A rocker's pivot pin pushes upward against two of these supports, one at each end, each carried by an upright 4 mm wall that may be pierced up to 35 × 15 mm. The pin is 20 mm thick with flats 14 mm apart, and its upper flat lies 7 mm above the pivot axis. Measured from the wall, the flat runs from 4 to 21 mm, and a shoulder screw passes up through the pin at 12. Its 10 mm shoulder stands 2 mm above the flat, followed by an M8 thread. The support must stay within 22 mm of the wall, beyond which a circlip sits. It bears up to 1.5 kN, or 1 kN of downward pull over a hole, and all four in the AGV must lie level so that the rockers run true. The chassis is welded. Need: 800 a year.

The main load pushes up, so a shelf above the pin takes it directly and the screw has only the 1 kN of pull. I cut the shelf by laser from 12 mm S355, 52 × 20 mm, with a 32 mm tab that is welded into a slot in the wall.

Welding moves things by more than a pivot allows. The underside therefore carries 1 mm of stock, and all four lands are milled in one set-up afterwards. The cutter stays 2.5 mm off the wall, and the strip left there lies outside the pin's flat.

A 10.1 mm bore, 2.5 deep, takes the 2 mm of shoulder without touching its floor, so the screw's head clamps the pin. M8 runs through the rest. Even with the load at the free edge, 1.5 kN × 20 mm over the tab's 768 mm³ is 39 MPa.

The part in CadQuery (millimetres):

```python
"""Pivot saddle. A shelf whose tab is welded into a slot of its wall, toward +y. A flat of the pivot pin bears up against its land; the origin lies on that land, at the screw."""

import cadquery as cq

PLATE_T = 4
PIN_HOLE = 10.1
SADDLE_L, SADDLE_W, SADDLE_T, SADDLE_TAB, SADDLE_STOCK, SADDLE_SCREW_IN, SADDLE_STRIP, SADDLE_BORE_DEPTH = 52, 20, 12, 32, 1, 12, 2.5, 2.5
FITTED_M = 8  # thread, major diameter


def both_sides(points):
    """The points of a polygon that is symmetric about the y axis, from its right half."""
    return [*points, *((-x, y) for x, y in points[::-1])]


def rod(d, length):
    """A round bar up from the origin, as a tool for holes."""
    return cq.Workplane("XY").circle(d / 2).extrude(length)


edge, root = SADDLE_SCREW_IN - SADDLE_W, SADDLE_SCREW_IN
half = [(SADDLE_L / 2, edge), (SADDLE_L / 2, root), (SADDLE_TAB / 2, root), (SADDLE_TAB / 2, root + PLATE_T)]
saddle = (
    cq.Workplane("XY", origin=(0, 0, -SADDLE_STOCK))
    .polyline(both_sides(half))
    .close()
    .extrude(SADDLE_T)
    .edges("|Z")
    .edges("<Y")
    .fillet(6)
)
milling = cq.Workplane("XY", origin=(0, root - SADDLE_STRIP - SADDLE_W, -SADDLE_STOCK)).box(
    SADDLE_L, SADDLE_W, SADDLE_STOCK, centered=(True, False, False)
)
saddle = (
    saddle.cut(milling)
    .cut(rod(PIN_HOLE, SADDLE_BORE_DEPTH))  # the shoulder stops short of the floor, so that the head clamps the pin
    .cut(rod(FITTED_M, SADDLE_T))
)

result = saddle
```
